This part carries a small solar panel inside a toy's shell and tilts with a knob. Datum: the tilt axis, and the toy's middle plane across it.

- The panel, 28 x 19 mm, is taped on with pads 1 mm thick.
- The knob's peg comes from the left: 4.4 mm round with two flats 3.7 mm apart, from a shoulder at 2.15 to a shell collar at 10.6. A fixed post fills the axis from the right up to 2.0.
- Tilt ends on two 4.2 mm bosses of the shell, 21.4 mm from the axis in front and 20.6 mm behind. The underside must meet them with its plane 7 mm above the axis.
- Fingers can apply 0.1 N m against a stop.
- A motor 6 mm across, already wired to the panel, must pass through. Its two 0.6 mm leads must not pull on the solder.
- Up to 60 °C; 100,000 a year.

The stops set the length. The underside meets the front boss √(21.4² - 4.9²) = 20.8 mm from the axis, so an oval plate 44 mm long covers it with 1.2 mm to spare. A width of 21 mm carries the panel.

The plate is 1.3 mm of moulded ABS. At 0.1 N m the boss pushes with 4.8 N, which gives about 16 MPa beside the motor hole. That hole is 6.5 mm across. In front of it, each lead is drawn into its own 0.5 mm slot, which pinches it and takes any pull.

A sleeve hangs under the left half only, from 2.15 to 10.4, as the right side belongs to the fixed post. Its bore has two flats that turn with the peg, and crush ribs at the inner end that hold it on. The bore runs across the mould's opening direction, so the tool needs one slide. The same slide hollows the sleeve above the bore, where it would otherwise be thick.

The part in CadQuery (millimetres):

```python
"""Panel holder."""

import math
import cadquery as cq

WALL = 1.0
DRAFT = 1.0
BOSS_DRAFT = 0.6
CRUSH = 0.2  # a pin is this much thicker than the room between its socket's ribs, which it crushes
RIB_CREST, RIB_ROOT, RIB_HEIGHT = 0.1, 0.4, 0.35
PLAY = 0.2  # running clearance on the diameter
LAND = 2.9  # a seat that grips is parallel for this long; the rest of it has draft
FLOAT = 0.15  # between the end of the fixed post and the sleeve
MOTOR_D = 6
PINCH_SLOT, PINCH_MOUTH = 0.5, 1.2  # each slot is narrower than a lead and grips it; its mouth is wider, to let the lead in
POST_END = 2
PEG_D = 4.4
PEG_FLATS = 3.7
HOLDER_LENGTH, HOLDER_WIDTH, HOLDER_THICK, HOLDER_ABOVE = 44, 21, 1.3, 7
SLEEVE_D = 6.8
MOTOR_HOLE_D, MOTOR_HOLE_X, PINCH_SLOT_END, PINCH_SLOTS_APART = MOTOR_D + 0.5, -7.2, -13.4, 1.8


def rib():
    """The section of a crush rib, with its crest at the origin and its root toward +X."""
    return [
        (0, RIB_CREST / 2),
        (0, -RIB_CREST / 2),
        (RIB_HEIGHT, -RIB_ROOT / 2),
        (RIB_HEIGHT, RIB_ROOT / 2),
        (0, RIB_CREST / 2),
    ]


def ribs(d, count=4, start=45):
    """Crush ribs, as moulded, round a pin of diameter d."""
    return (
        cq.Sketch()
        .parray((d - CRUSH) / 2 - 0.02, start, 360, count)
        .polygon(rib())
        .reset()
        .circle((d - CRUSH) / 2, mode="s")
    )


def peg_section(start, grow=0.0):
    """The outline of the peg's bore, round with two flats, at a distance from the middle toward -Y."""
    r, flat = (PEG_D + PLAY) / 2 + grow, (PEG_FLATS + PLAY) / 2 + grow
    x = math.sqrt(r**2 - flat**2)
    return (
        cq.Workplane("XZ", origin=(0, -start, 0))
        .moveTo(x, flat)
        .threePointArc((r, 0), (x, -flat))
        .lineTo(-x, -flat)
        .threePointArc((-r, 0), (-x, flat))
        .close()
    )


def holder_sleeve_cores():
    """The bore for the knob's peg, with two flats all along and crush ribs at its far end, and the hollow above it; all along Y."""
    inner, outer = POST_END + FLOAT, HOLDER_WIDTH / 2 + 1
    grip = peg_section(inner).extrude(LAND).cut(
        cq.Workplane("XZ", origin=(0, -inner, 0)).placeSketch(ribs(PEG_D)).extrude(LAND)
    )
    grow = (outer - inner - LAND) * math.tan(math.radians(BOSS_DRAFT))
    lead = cq.Solid.makeLoft([peg_section(inner + LAND).val(), peg_section(outer, grow).val()])
    floor = PEG_D / 2 + WALL + 0.1
    height = HOLDER_ABOVE - floor - 0.05
    hollow = (
        cq.Workplane("ZX", origin=(0, -outer, floor + height / 2))
        .placeSketch(cq.Sketch().rect(height, SLEEVE_D - 2 * WALL).vertices().fillet(0.6))
        .extrude(outer - inner - WALL - 0.1, taper=DRAFT)
    )
    return grip.union(cq.Workplane(obj=lead)), hollow


def make_panel_holder():
    """Drawn as it sits, with the tilt axis along Y; the toy's left is toward -Y and its front toward -X."""
    near, far = -HOLDER_WIDTH / 2 + 0.1, -POST_END - FLOAT
    lean = HOLDER_ABOVE * math.tan(math.radians(DRAFT))
    sleeve = (
        cq.Workplane("XZ", origin=(0, far, 0))
        .moveTo(-SLEEVE_D / 2, 0.1)
        .threePointArc((0, 0.1 - SLEEVE_D / 2 + 0.05), (SLEEVE_D / 2, 0.1))
        .lineTo(SLEEVE_D / 2 + lean, HOLDER_ABOVE)
        .lineTo(-SLEEVE_D / 2 - lean, HOLDER_ABOVE)
        .close()
        .extrude(far - near)
    )
    reach = 2 * HOLDER_ABOVE
    slope = reach * math.tan(math.radians(BOSS_DRAFT))
    end_draft = (
        cq.Workplane("YZ")
        .polyline([
            (far + slope, HOLDER_ABOVE + reach),
            (far - slope, HOLDER_ABOVE - reach),
            (far + 1, HOLDER_ABOVE - reach),
            (far + 1, HOLDER_ABOVE + reach),
        ])
        .close()
        .extrude(SLEEVE_D, both=True)
    )
    plate = (
        cq.Workplane("XY", origin=(0, 0, HOLDER_ABOVE))
        .slot2D(HOLDER_LENGTH, HOLDER_WIDTH)
        .extrude(HOLDER_THICK, taper=DRAFT)
        .faces(">Z")
        .edges()
        .fillet(0.4)
    )
    bore, hollow = holder_sleeve_cores()
    holder = sleeve.cut(end_draft).union(plate).cut(bore).cut(hollow)

    mouth = MOTOR_HOLE_X - MOTOR_HOLE_D / 2
    flank = [(mouth + 0.6, PINCH_MOUTH / 2), (mouth - 0.6, PINCH_SLOT / 2), (PINCH_SLOT_END, PINCH_SLOT / 2)]
    outline = flank + [(x, -y) for x, y in flank[::-1]]
    openings = (
        cq.Sketch()
        .push([(MOTOR_HOLE_X, 0)])
        .circle(MOTOR_HOLE_D / 2)
        .reset()
        .push([(0, -PINCH_SLOTS_APART / 2), (0, PINCH_SLOTS_APART / 2)])
        .polygon(outline + outline[:1])
        .reset()
        .clean()
    )
    return holder.cut(
        cq.Workplane("XY", origin=(0, 0, HOLDER_ABOVE)).placeSketch(openings).extrude(HOLDER_THICK)
    )


result = make_panel_holder()
```
